- One of two uprights under the roof bow of a beach robot. The bow carries the rear lid's hinges. 80 uprights a year.
- Bottom: an aluminium foot plate, 34 × 90 mm. Its two M6 screws are 64 mm apart along the plate, with heads of 10 mm that need a key from above.
- Top: the flat underside of an aluminium bow 30 mm wide, 271 mm above the foot plate.
- Loads: the lid's gas struts can push each upright with 80 N, forward or back, at the hinge axis 314 mm above the foot. The lid's weight adds about 50 N down.
- Damp salt air inside the body.

Foot and bow are aluminium, so an upright of the same metal can be welded to both, with no screws and no contact between unlike metals.

A square tube, 30 × 30 × 2 mm in 6063-T6, matches the bow's width and leaves 17 mm from its face to each screw's centre, enough for head and key. The struts bend it by 80 × 314 = 25 Nm at the foot. On a section modulus of about 1,800 mm³ that is 14 MPa, low even for metal softened by welding.

The saw does all the work: two square cuts, 271 mm apart, and no holes. The length matters most, as it sets the height of the hinges.

The model, in OpenSCAD:

```openscad
// Bow post. It stands along z with the origin at half its length, so the foot plate's top lies at z = -135.5.

$fn = 96;

FLOOR_Z = 366;
ROOF_Z = 749;
HINGE_LENGTH = 76;
RAIL = [40, 60, 2.5];
RAIL_TOP = FLOOR_Z + RAIL[1];
BOW = [30, 30, 2];
BOW_FOOT = [34, 90, 4];
BOW_PAD = [32, 90, 8];
HINGE_PAD = [HINGE_LENGTH, 22, 8];
BOW_TOP = ROOF_Z - HINGE_PAD[2];
DECK_T = 2;

PAD_TOP = RAIL_TOP + BOW_PAD[2];
BOW_BASE = PAD_TOP + DECK_T + BOW_FOOT[2];
BOW_HEIGHT = BOW_TOP - BOW[1] - BOW_BASE;

width = BOW[0];
height = BOW[1];
wall = BOW[2];
length = BOW_HEIGHT;

module rounded_rectangle(width, height, radius) {
    offset(r = radius)
        square([width - 2 * radius, height - 2 * radius], center = true);
}

linear_extrude(height = length, center = true)
    difference() {
        rounded_rectangle(width, height, 2 * wall);
        rounded_rectangle(width - 2 * wall, height - 2 * wall, wall);
    }
```
